Each servo motor carries its ratings, serial number and approval marks on the side of its housing.

- Text: ten lines of up to 32 characters, with letters 1.5 mm high, read with the shaft level.
- The housing's side is anodised aluminium, flat over 72 mm along the shaft and 44 mm in height.
- Temperature up to 105 °C, with oil mist and wiping.
- The sealed wall may not be drilled.
- 50,000 a year, each with its own serial number.

Ten lines at a pitch of 2.2 mm take 22 mm, and 32 characters at about 1.2 mm take 38 mm. The approval marks take a row of 5 mm, 1 mm clear of the text. With a margin of 2 to 3 mm, that sets a label of 44 x 32 mm, its long side along the shaft. Centred on the flat, it leaves 14 mm at each end and 6 mm above and below, so no edge reaches a rounded corner.

The marks need a row of their own. A CE mark must be at least 5 mm high, and on a label of 44 x 26 mm, enough for the text alone, ten full lines would leave only 4 mm of the height, margins included.

The blank is self-adhesive polyester, 0.15 mm thick, die-cut on the roll. It can be printed with a serial number just before use, which an engraved plate would need a machine cycle for, and it needs no holes. Corners of 1.5 mm radius resist lifting when the housing is wiped.

The part in CadQuery (millimetres):

```python
"""Rating label."""

import cadquery as cq

FOIL = 0.15  # labels; their print is left off
WARNING_R = 1.5
RATING = (44, 32)  # ten lines of text and a 5 mm row of approval marks

label = (
    cq.Workplane("XY")
    .rect(*RATING)
    .extrude(FOIL)
    .edges("|Z")
    .fillet(WARNING_R)
)

result = label
```
